At the end of an air gripper's piston rod, one part must turn the rod's straight stroke into the swing of two jaws. Datum: the rod's shoulder, on which it seats, with the part below.

- Rod: M5 stud, 8.6 mm long, with a 2.5 mm hexagon socket in its tip. The rod is screwed in from below, by that socket.
- Jaws: a hardened 5 mm pin in each, 9.07 mm below the datum. Over the swing each pin moves sideways between 7.5 and 8.8 mm from the rod's axis.
- The pins are carried in forks 9.4 mm wide, which come in from both ends at assembly.
- Load: 355 N down or 320 N up, on both pins together or on one alone.
- Room: 25 mm long, 20 mm high.
- Dust and oil mist; two million cycles. 800 a year.

Each pin needs a level track, so the driver is a plate with two slots. They are open outward, which lets the jaws hook in from the ends and a grinding wheel reach the faces. The slots are 5.04 mm wide, for 0.04 mm of play, and run 0.5 mm past the pin's innermost place.

The plate is 24 x 16 mm and 9 mm thick, so it slides in the forks with 0.2 mm a side, and the forks stop it turning. It is milled from 42CrMo4 bought at 30 HRC. The slots alone are induction hardened and ground, since they carry the sliding load.

Below each slot 4.4 mm of steel remains. One pin at the full upward load bends it to 320 x 4.3 / 29 = 47 MPa. The M5 thread is 10 mm deep, with 2 mm of metal between it and each slot. Its 4.2 mm drilling goes right through, so the key can reach the rod.

The model, in FreeCAD:

```python
"""Cam driver. Origin: the middle of the rod's seat."""

from math import cos, radians, sin

import FreeCAD as App
import Part
from FreeCAD import Vector

ROD_THREAD = (5, 0.8, 4.2, 5.6)  # M5, 2.2 N m, sealed and locked with anaerobic compound
EDGE_BREAK, LEAD_IN = 0.3, 0.5
PIVOT_X, PIVOT_DROP = 28.5, 11.4  # from the rod's axis; under the cylinder's lower face
JAW_H = 29
CLOSED_ANGLE = 5
JAW_OUT = 22.5
JAW_BACK = 8
JAW_FACE = JAW_H - JAW_BACK  # from the pivot to the finger face
JAW_ALONG = Vector(cos(radians(CLOSED_ANGLE)), 0, -sin(radians(CLOSED_ANGLE)))
JAW_DOWN = Vector(JAW_ALONG.z, 0, -JAW_ALONG.x)
PIVOT_Z = -(JAW_ALONG * JAW_OUT + JAW_DOWN * JAW_FACE).z  # the closed jaws' outer edges are lowest
SHOULDER = PIVOT_Z + PIVOT_DROP  # the cylinder's lower face; with the jaws closed, the rod's shoulder is 0.5 below it
ARM = 21  # from pivot to cam pin; level when the jaws are parallel
PIN_D = 5
PIN_Z = PIVOT_Z - ARM * JAW_ALONG.z
DRIVER_L, DRIVER_T, DRIVER_H, DRIVER_CORNER_R, DRIVER_THREAD_DEPTH = 24, 9, 16, 1, 10
ROD_Z = SHOULDER - 0.5
SLOT_W, SLOT_OVERRUN = PIN_D + 0.04, 0.5  # the slots are open outward, for the pins and the grinding wheel
SLOT_X, SLOT_DROP = PIVOT_X - ARM - SLOT_OVERRUN, ROD_Z - PIN_Z  # centre of a slot's round end


def flat_hole(d, depth):
    return Part.makeCylinder(d / 2, depth, Vector(0, 0, -depth))


def countersink(d):
    return Part.makeCone(0, d / 2, d / 2, Vector(0, 0, -d / 2))


def edges_at(part, width):
    """The edges that lie in the two planes at half of a width in front and behind."""
    return [edge for edge in part.Edges if abs(abs(edge.CenterOfMass.y) - width / 2) < 0.001]


def driver_blank():
    blank = Part.makeBox(DRIVER_L, DRIVER_T, DRIVER_H, Vector(-DRIVER_L / 2, -DRIVER_T / 2, -DRIVER_H))
    return blank.makeFillet(DRIVER_CORNER_R, edges_at(blank, 0))


def cam_slot():
    """The slot on the +x side, flared at the mouth."""
    def point(x, z):
        return Vector(x, -DRIVER_T, z - SLOT_DROP)

    r, end = SLOT_W / 2, DRIVER_L / 2
    round_end = Part.Arc(point(SLOT_X, r), point(SLOT_X - r, 0), point(SLOT_X, -r)).toShape()
    sides = Part.makePolygon([
        point(SLOT_X, -r),
        point(end - LEAD_IN, -r),
        point(end + LEAD_IN, -r - 2 * LEAD_IN),
        point(end + LEAD_IN, r + 2 * LEAD_IN),
        point(end - LEAD_IN, r),
        point(SLOT_X, r),
    ])
    return Part.Face(Part.Wire([round_end] + sides.Edges)).extrude(Vector(0, 2 * DRIVER_T, 0))


major, _, drill, mouth = ROD_THREAD
driver = driver_blank()
driver = driver.makeChamfer(EDGE_BREAK, edges_at(driver, DRIVER_T))
slot = cam_slot()
driver = driver.cut(slot).cut(slot.mirror(Vector(0, 0, 0), Vector(1, 0, 0)))
driver = driver.cut(flat_hole(drill, DRIVER_H))  # a hexagon key reaches the rod through it
driver = driver.cut(flat_hole(major, DRIVER_THREAD_DEPTH))
driver = driver.cut(countersink(mouth))

result = driver
Part.show(result)
```
